- Job: spreads the force of an M12 nut, 18 mm across flats, onto a slotted hand crank.
- The crank can be slid along its slot to change its radius, and is then clamped again. This happens at every change of hole circle.
- Datum: the crank's outer face, on the shaft's axis.
- Crank: steel, 30 mm wide, with a 12.1 mm slot along its middle.
- Shaft: ends 1 mm below the face in a 9.4 mm neck. The M12 thread runs from 2 to 32 mm above the face. The nut is 10.8 mm high.
- Nothing else stands within 35 mm of the shaft.
- Oily hands, coolant splash.
- 120 a year.

The slot takes away the middle of the seat, so the nut's force must go to the two strips beside it. A 28 mm washer covers almost the full 30 mm of the crank without overhanging. Between slot and chamfer it bears on about 252 mm², so a nut pulled to 10 kN presses with 40 MPa.

It has to bridge the 12.1 mm gap without dishing, even after many clampings. I make it 12 mm thick. The nut then sits from 12 to 22.8 mm, on full thread, with 9 mm of shaft to spare.

The 12.5 mm bore passes the thread freely, and chamfered edges keep it from scoring the crank as that slides. A plain ring like this is turned and parted from free-cutting bar, then blackened against rust.

CAD program (build123d, mm):

```python
"""Crank washer."""

from build123d import *

STANDING = (Align.CENTER, Align.CENTER, Align.MIN)


def stepped(z, *steps, edge=0.5):
    """A turned outside as (r, z), from z through steps of (diameter, end); corners that face an end are chamfered."""
    points = []
    for k, (d, end) in enumerate(steps):
        r = d / 2
        points += [(r - edge, z), (r, z + edge)] if all(d > s[0] for s in steps[:k]) else [(r, z)]
        points += [(r, end - edge), (r - edge, end)] if all(d > s[0] for s in steps[k + 1:]) else [(r, end)]
        z = end
    return points


def bored(z, *steps, edge=0.5):
    """A turned bore as (r, z), from z through steps of (diameter, end), with chamfered mouths."""
    points = []
    for d, end in steps:
        points += [(d / 2, z), (d / 2, end)]
        z = end
    (r0, z0), (r1, z1) = points[0], points[-1]
    return [(r0 + edge, z0), (r0, z0 + edge), *points[1:-1], (r1, z1 - edge), (r1 + edge, z1)] if edge else points


CRANK_WASHER_T = 12
CRANK_WASHER, CRANK_WASHER_BORE = stepped(0, (28, CRANK_WASHER_T)), bored(0, (12.5, CRANK_WASHER_T))


def turn(outside, bore=None):
    """Revolves an outside and its bore about z."""
    inner = bore or [(0, outside[0][1]), (0, outside[-1][1])]
    with BuildSketch(Plane.XZ, mode=Mode.PRIVATE) as section:
        Polygon(*outside, *inner[::-1], align=None)
    revolve(section.sketch, Axis.Z)


def turned(outside, bore=None, *holes):
    with BuildPart() as piece:
        turn(outside, bore)
        drill(*holes)
    return piece.part


def drill(*groups):
    for h in groups:
        with Locations(*[Plane(p, z_dir=h.along) for p in h.places]):
            Cylinder(h.d / 2, h.depth, align=STANDING, mode=Mode.SUBTRACT)
            if h.fit == "tap" and not h.through:
                Cylinder((h.d - h.pitch) / 2, h.depth + 3 * h.pitch, align=STANDING, mode=Mode.SUBTRACT)
            if h.sink:
                Cylinder(h.sink[0] / 2, h.sink[1], align=STANDING, mode=Mode.SUBTRACT)
            if h.cone:
                Cone(h.cone / 2, 0, h.cone / 2, align=STANDING, mode=Mode.SUBTRACT)


result = turned(CRANK_WASHER, CRANK_WASHER_BORE)
```
